A plastic cowl covers the foot of the sweeper's steering column. It needs two supports under its top so that it does not drum or sink when a driver leans on it.

Each support stands on a flat steel plate. The underside of the cowl's top is 129 mm above that plate, and the top is 4 mm thick. An M6 x 16 screw with a 1.6 mm washer comes down through it. The cowl must come off often, so the thread has to last.

Reckon with 300 N sideways at the top from a hand or a hip. The inside of the cowl is dry but dusty. We build 200 machines a year, so 400 supports.

The support is a cantilever 129 mm high. With 300 N at its tip the foot sees 39 N m. A 19.05 mm round bar has a section modulus of 679 mm³, so that is 57 MPa, well within S235.

A solid bar also has room for a thread in its own end, with 6.5 mm of steel round it. A tube would need a plug or a nut. So the bar is sawn to 129 mm, drilled and tapped M6, and welded upright on the plate.

The screw reaches 16 − 1.6 − 4 = 10.4 mm into the bar. The hole is 16 mm deep, so the screw clamps the cowl before it can bottom. More than 10 mm of steel thread stands frequent removal.

The part in build123d (millimetres):

```python
"""Cowl pillar."""

from build123d import *

WALL = 4
TURRET_Z = 1110
TURRET_TOP = 1243
BAR = 19.05
LOW = (Align.CENTER, Align.CENTER, Align.MIN)
CUT = Mode.SUBTRACT


def bores(places, d, deep=None):
    """Holes along z in the part being built: right through, or so deep each way from their places."""
    with Locations(*places):
        Cylinder(d / 2, 2 * (deep or 1500), mode=CUT)


def barrel(d, start, end, place=Pos(), mode=Mode.ADD):
    """A cylinder along the z of a place, in the part being built."""
    with Locations(place * Pos(0, 0, start)):
        Cylinder(d / 2, end - start, align=LOW, mode=mode)


length = TURRET_TOP - WALL - TURRET_Z

with BuildPart() as bar:
    barrel(BAR, 0, length)
    bores([(0, 0, length)], 6, 16)

result = bar.part
```
